Datum: swing axis at the underside of a gear; the arm's middle line is y.

- Carries a 120 g round weight, 38 mm across, hung 42 mm from the axis, through ±45°.
- Bolts flat under the gear with three countersunk M3 screws from above, at radius 18, at 30°, 150° and 270°. No room for nuts.
- Must keep a bearing's outer ring, 24 mm across and flush with the gear, from dropping out. A circlip inside it reaches radius 10.8.
- The weight has a 17 mm boss on top and M3 threads 13.7 mm to either side. Its screws come from above and must lie flush.
- A pinion opposite comes within 24 mm of the axis.
- At each end of the swing, an 8 mm post stands 23.7 mm beside the middle line, 32.2 mm out along it from the axis.
- If jammed: 1.1 N·m.
- Ten a year, dry room.

Everything here lies in one plane, so a flat laser-cut plate of mild steel will do, tapped and countersunk afterwards and zinc plated.

Thickness comes from the screws. In 3 mm an M3 thread gets six turns, so no nuts are needed, and a 1.7 mm countersink still leaves metal beneath. Strength is ample: jammed, 1100 N·mm on a web 33 mm wide gives 1100 / 545 = 2 MPa.

The central hole has to pass the circlip yet catch the bearing. At 22.5 mm it clears the one by about half a millimetre and overlaps the other by 0.75 mm all round.

The ring is 46 mm outside, 1 mm short of the pinion. The 33 mm web passes the posts with 3.2 mm to spare. The outer end repeats the weight's 38 mm circle, which passes them with 2.6 mm, and a 17.3 mm hole centres its boss, so the screws only clamp.

CAD program (CadQuery, mm):

```python
"""Weight arm. Its underside lies on z = 0; its top, at z = 3, meets the gear's underside."""

import math
import cadquery as cq


def sin(degrees):
    return math.sin(math.radians(degrees))


def cos(degrees):
    return math.cos(math.radians(degrees))


def polar(radius, degrees):
    return radius * cos(degrees), radius * sin(degrees)


M3_CLEAR = 3.4
M3_SINK = 6.8  # ISO 10642
GEAR_SCREWS = [polar(18, a) for a in (30, 150, 270)]
ARM_T, ARM_W, ARM_RING_D, ARM_HOLE_D, ARM_R = 3, 33, 46, 22.5, 42
WEIGHT_D = 38
WEIGHT_BOSS_D = 17
WEIGHT_SCREW_X = 13.7
WEIGHT_SCREWS = [(-WEIGHT_SCREW_X, ARM_R), (WEIGHT_SCREW_X, ARM_R)]

arm = (
    cq.Workplane("XY")
    .circle(ARM_RING_D / 2)
    .extrude(ARM_T)
    .union(cq.Workplane("XY").center(0, ARM_R).circle(WEIGHT_D / 2).extrude(ARM_T))
    .union(cq.Workplane("XY").center(0, ARM_R / 2).rect(ARM_W, ARM_R).extrude(ARM_T))
)
holes = (
    cq.Workplane("XY")
    .circle(ARM_HOLE_D / 2)
    .pushPoints([(0, ARM_R)])
    .circle((WEIGHT_BOSS_D + 0.3) / 2)
    .pushPoints(GEAR_SCREWS)
    .circle(1.5)  # M3
    .extrude(ARM_T)
)
arm = (
    arm.cut(holes)
    .copyWorkplane(cq.Workplane("XY", origin=(0, 0, ARM_T)))
    .pushPoints(WEIGHT_SCREWS)
    .cskHole(M3_CLEAR, M3_SINK, 90)
)

result = arm
```
